The squeegee of a floor-scrubbing robot trails from an upright pivot under the robot's steel base plate. This part is that pivot.

- Base plate: 8 mm thick, with a 16.2 mm hole on the pivot's axis. Heights below count down from its underside.
- The swinging yoke has two flanged polymer bushes of 20 mm bore. Their outer flange faces, 30 mm across, lie at 97.5 and 140.5 mm.
- The yoke swings 10 degrees each way, goes on from below and must come off again for service.
- Worst load: 625 N, horizontal, at 119 mm, when the squeegee snags.
- The nearest plate stands 33 mm from the axis.
- Nothing may stand above the base plate.
- Dirty water and detergent splash it daily.
- 600 a year.

The bushes need a smooth journal that doesn't rust, so I turn the post from 304 bar and weld it to the base. The journal stays bare when the frame is coated.

It is 19.9 mm across and 43.3 mm long. The bushes stack to 43.0 mm, which leaves 0.3 mm of end play. An M8 thread in its lower end takes a screw and a washer that hold the yoke.

Above the journal the post grows to 32 mm. The shoulder covers the upper bush's flange, and the root is stiff: 625 N × 119 mm = 74 N m gives 23 MPa. A 20 mm post would carry 95 MPa and flex over six times as much.

A 16 mm spigot centres the post in the plate for welding and ends 1 mm below its top. A 1 mm chamfer leads the journal into the bushes.

The model, in CadQuery:

```python
"""Swing post, as it stands in the robot: z counts up from the ground, and the base plate lies from z = 207 (BASE_LOW) to 215 (FLOOR)."""

import cadquery as cq

FLOOR = 215
BASE_T = 8
BASE_LOW = FLOOR - BASE_T
POST_D = (32, 20)
YOKE_Z = (68, 108)

POST_LOW, POST_SHOULDER, JOURNAL, POST_HOLE = YOKE_Z[0] - 1.7, YOKE_Z[1] + 1.6, POST_D[1] / 2 - 0.05, (22, 18)
POST_PROFILE = [(JOURNAL - 1, POST_LOW), (JOURNAL, POST_LOW + 1), (JOURNAL, POST_SHOULDER), (POST_D[0] / 2, POST_SHOULDER), (POST_D[0] / 2, BASE_LOW), (8, BASE_LOW), (8, FLOOR - 2), (7, FLOOR - 1)]

post = (
    cq.Workplane("XZ")
    .polyline([(0, POST_LOW), *POST_PROFILE, (0, POST_PROFILE[-1][1])])
    .close()
    .revolve(360, (0, 0, 0), (0, 1, 0))
)

low_end = cq.Workplane("XY", origin=(0, 0, POST_LOW))
post = post.cut(low_end.circle(6.8 / 2).extrude(POST_HOLE[0]))
post = post.cut(low_end.circle(8 / 2).extrude(POST_HOLE[1]))

result = post
```
